The two joints of a fire robot's water cannon turn on hollow shafts with the water inside. Design that shaft; one drawing serves both joints, 120 a year.

z runs along the axis from the housing's inner end.

- Housing: water bore 75 up to z = 6, then a seal bore of 80 up to 14.5. The seal is an O-ring 75 x 3 at z = 10.5.
- Taper bearings, 80 bore, at z = 20 to 40 and 58 to 78. A worm wheel with an 18 long hub and a 6 x 6 key sits between them. Everything goes on from the inner end and is held there by a 2.5 mm spiral ring for an 80 shaft.
- At z = 90 a stainless pipe, 85 outside and 75 inside, is welded on.
- The housing's nut, bore 85.4, surrounds the shaft up to z = 88. Its O-ring, 84 x 2.5 at z = 83.7, runs on the shaft at 85 and keeps the weather out.

Loads: 12 bar, which pushes the shaft out with 6.0 kN; jet recoil of 3.7 kN, in one joint across the axis at z = 166, in the other up to parallel with the axis and 150 beside it; 104 N m from the wheel. Flow 80 L/s, water often dirty.

The shaft is a pipe, a bearing seat and a seal land in one, so it is turned from thick 304 tube, which also welds to the pipe. Only the keyway is milled. The weld lies 12 mm from the bearing seat, which it would shrink, and 2 mm from the nut, whose 0.2 mm of room its bead would fill. So the outside is first turned 1 mm over size; after welding it is finished to the drawing and the bead turned flush, and then the keyway is milled.

The bore is a compromise. At 68 mm the water runs at 22 m/s, but the 3.5 mm keyway still leaves 2.5 mm of wall. A 70 mm bore would leave 1.5. Toward the weld the bore widens to the pipe's 75.

From the weld inward come an 85 shoulder, the 80 seat for bearings and wheel, the ring's groove, and a 79.7 nose with the O-ring's groove. That groove is 75.2 in diameter, which squeezes the 3 mm ring by 20 % in the 80 bore.

The pressure's 6.0 kN goes into the spiral ring; on its groove wall that is 6,000 / 390 = 15 MPa. Recoil bends the seat most when it passes 150 mm beside the axis: 3.7 × 150 = 555 N m, or 23 MPa.

CAD program (build123d, mm):

```python
"""Swivel sleeve."""

from math import atan2, degrees, hypot
from build123d import *

LEAD = 0.5  # lead-in chamfer of turned pieces
CIRCLIP_T = 2.5
LOOP_D = 85
LOOP_BORE = 75
SWIVEL_L = 90
SEAL_BORE = 80
SLEEVE_BORE = 68
SEAL_Z = 10.5
RACE_BORE = 80
RACE_W = 20
RACES = (20, 58)
WORM_Z = 49


def outline(points, radius=0.0, plane=Plane.XY):
    """A sketch of one polygon, its corners rounded."""
    area = sum(a[0] * b[1] - a[1] * b[0] for a, b in zip(points, [*points[1:], points[0]]))
    with BuildSketch(plane) as sketch:
        Polygon(*(points if area > 0 else points[::-1]), align=None)
        if radius:
            fillet(sketch.vertices(), radius)
    return sketch.sketch


def stepped(outside, bore=(), start=0.0, lead=LEAD):
    """The half section of a turned piece from (diameter, up to z) steps; a pair of diameters is a taper. Free corners get a lead-in."""
    def flank(steps, sign):
        ends = [d if isinstance(d, tuple) else (d, d) for d, _ in steps]
        points, z0 = [], start
        for k, ((d0, d1), (_, z1)) in enumerate(zip(ends, steps)):
            free = [lead and d0 == d1 and d0 > 0 and all(sign * (d0 - d) > 2 * lead for e in others for d in e) for others in (ends[:k], ends[k + 1:])]
            points += [(d0 / 2 - sign * lead, z0), (d0 / 2, z0 + lead)] if free[0] else [(d0 / 2, z0)]
            points += [(d1 / 2, z1 - lead), (d1 / 2 - sign * lead, z1)] if free[1] else [(d1 / 2, z1)]
            z0 = z1
        return points
    points = flank(outside, 1) + flank(bore or [(0, outside[-1][1])], -1)[::-1]
    return outline([p for p, q in zip(points, [*points[1:], points[0]]) if p != q], plane=Plane.XZ)


def slots(plane, lines, width):
    """A sketch of round-ended slots, each given by the centres of its ends."""
    with BuildSketch(plane) as sketch:
        for (x0, y0), (x1, y1) in lines:
            with Locations(((x0 + x1) / 2, (y0 + y1) / 2)):
                SlotCenterToCenter(hypot(x1 - x0, y1 - y0), width, rotation=degrees(atan2(y1 - y0, x1 - x0)))
    return sketch.sketch


def keyway(floor, middle, length, width):
    """A sketch of a DIN 6885 A keyway on the +x side of a shaft along z."""
    return slots(Plane.YZ.offset(floor), [((0, middle - (length - width) / 2), (0, middle + (length - width) / 2))], width)


NUT_AT = RACES[1] + RACE_W
SEAL_LAND = (6, 14.5)
RING_GROOVE = (RACES[0] - CIRCLIP_T - 0.1, RACES[0])
WHEEL_HUB = RACES[1] - RACES[0] - RACE_W

nose = SEAL_BORE - 0.3
with BuildPart() as sleeve:
    revolve(stepped([(nose, SEAL_Z - 2), (SEAL_BORE - 4.8, SEAL_Z + 2), (nose, RING_GROOVE[0]), (RACE_BORE - 3.5, RING_GROOVE[1]), (RACE_BORE, NUT_AT), (LOOP_D, SWIVEL_L)],
                    [(SLEEVE_BORE, NUT_AT), ((SLEEVE_BORE, LOOP_BORE), SWIVEL_L)], SEAL_LAND[0] + 0.5), Axis.Z)
    extrude(keyway(RACE_BORE / 2 - 3.5, WORM_Z, WHEEL_HUB, 6), 4, mode=Mode.SUBTRACT)

result = sleeve.part
```
